A prosthetic thumb needs a soft, replaceable tip that grips small objects with up to about 12 N and stays on when they are pulled away. It goes on to a rigid stub that stands on a 14.2 x 13.2 mm shoulder with 4 mm corners. The stub is centred 1 mm toward the back of the thumb and is 7 mm long: a neck of 8.8 x 5.4 mm for the first 1.5 mm, a bead of 9.8 x 6.4 mm at 2.2 mm, then a taper to 8.4 x 4.4 mm. Skin, sweat, food and grit touch the tip daily. The clinic's technician changes it by hand, without glue. Make 30 a year.

Silicone grips when damp, bears sweat and stretches enough to hold itself on. The cavity copies the stub, so the bead locks it: going on, the neck must stretch by a factor of about (9.8 + 6.4) / (8.8 + 5.4) = 1.14, which silicone does easily. The same stretch lets the cap come off the core of a simple press mould, which is enough for this number.

Outside, the cap starts flush with the shoulder and runs 13 mm to a rounded end, with 6 mm of solid rubber beyond the stub. The gripping side slopes back toward the tip, and is thickest, 4.9 mm, at the root. Seven cross grooves at 1.5 mm pitch, 0.15 to 0.25 mm deep, roughen it.

A nail-shaped hollow, 9 x 7 mm, marks the back. It is 0.9 mm deep at its root end and runs out toward the tip. It leaves about 1.5 mm of rubber over the bead.

The model, in CadQuery:

```python
"""Thumb cap."""

import cadquery as cq

FLOOR = 6
THUMB_CAP = [(0, 14.2, -6.6, 6.6, 4), (4, 13.8, -5.8, 6.6, 4), (7.5, 13, -4, 6.4, 4), (10.5, 11.8, -1.6, 6, 3.4), (12.3, 9.4, 0.6, 5.2, 2.1), (13, 6, 2.2, 4.2, 0.9)]
THUMB_NAIL = (7, 9, 7, 0.9)  # a hollow in the back of the thumb's cap: along, long, wide and deep
STUB = [(0, 8.8, 5.4, 2), (1.5, 8.8, 5.4, 2), (2.2, 9.8, 6.4, 2.4), (7, 8.4, 4.4, 1.9)]  # neck, bead and tip under a cap
THUMB_STUB_Y = 1
TREAD_R = 0.5
TREAD_PITCH = 1.5
THUMB_TREAD = 0.15


def smooth(xs, ys, x):
    """The value at x on a curve through the given ones that never overshoots them."""
    x = min(max(x, xs[0]), xs[-1])
    rates = [(ys[k + 1] - ys[k]) / (xs[k + 1] - xs[k]) for k in range(len(xs) - 1)]
    slopes = [rates[0], *(2 * p * q / (p + q) if p * q > 0 else 0 for p, q in zip(rates, rates[1:])), rates[-1]]
    k = max(i for i in range(len(rates)) if xs[i] <= x)
    h = xs[k + 1] - xs[k]
    t = (x - xs[k]) / h
    return (1 - t) ** 2 * ((1 + 2 * t) * ys[k] + t * h * slopes[k]) + t * t * ((3 - 2 * t) * ys[k + 1] + (t - 1) * h * slopes[k + 1])


def lofted(sections, ruled=False):
    """A solid through rounded rectangles: (place, width, thickness, corner)."""
    wires = []
    for place, width, thickness, corner in sections:
        outline = cq.Workplane("XY", origin=place).rect(width, thickness).val()
        wires.append(outline.fillet2D(corner, outline.Vertices()))
    return cq.Workplane(obj=cq.Solid.makeLoft(wires, ruled))


def stub(y):
    return lofted([((0, y, z), *size) for z, *size in STUB], ruled=True)


def cap_skin(rows, tread):
    """A fingertip from outside, with the tread on its pad."""
    tip = lofted([((0, (front + back) / 2, z), width, back - front, corner) for z, width, front, back, corner in rows])
    grooves = []
    for k in range(1, int(rows[-2][0] / TREAD_PITCH)):
        y = smooth([r[0] for r in rows], [r[2] for r in rows], k * TREAD_PITCH)
        grooves.append((k * TREAD_PITCH, y - TREAD_R + tread))
    rods = cq.Workplane("ZY", origin=(FLOOR * 2, 0, 0)).pushPoints(grooves).circle(TREAD_R).extrude(FLOOR * 4)
    return tip.cut(rods)


def thumb_cap_skin():
    along, long, wide, deep = THUMB_NAIL
    nail = (
        cq.Workplane("XZ", origin=(0, THUMB_CAP[0][3] - deep, along))
        .slot2D(long, wide, 90)
        .extrude(-2 * deep)
    )
    return cap_skin(THUMB_CAP, THUMB_TREAD).cut(nail)


result = thumb_cap_skin().cut(stub(THUMB_STUB_Y))
```
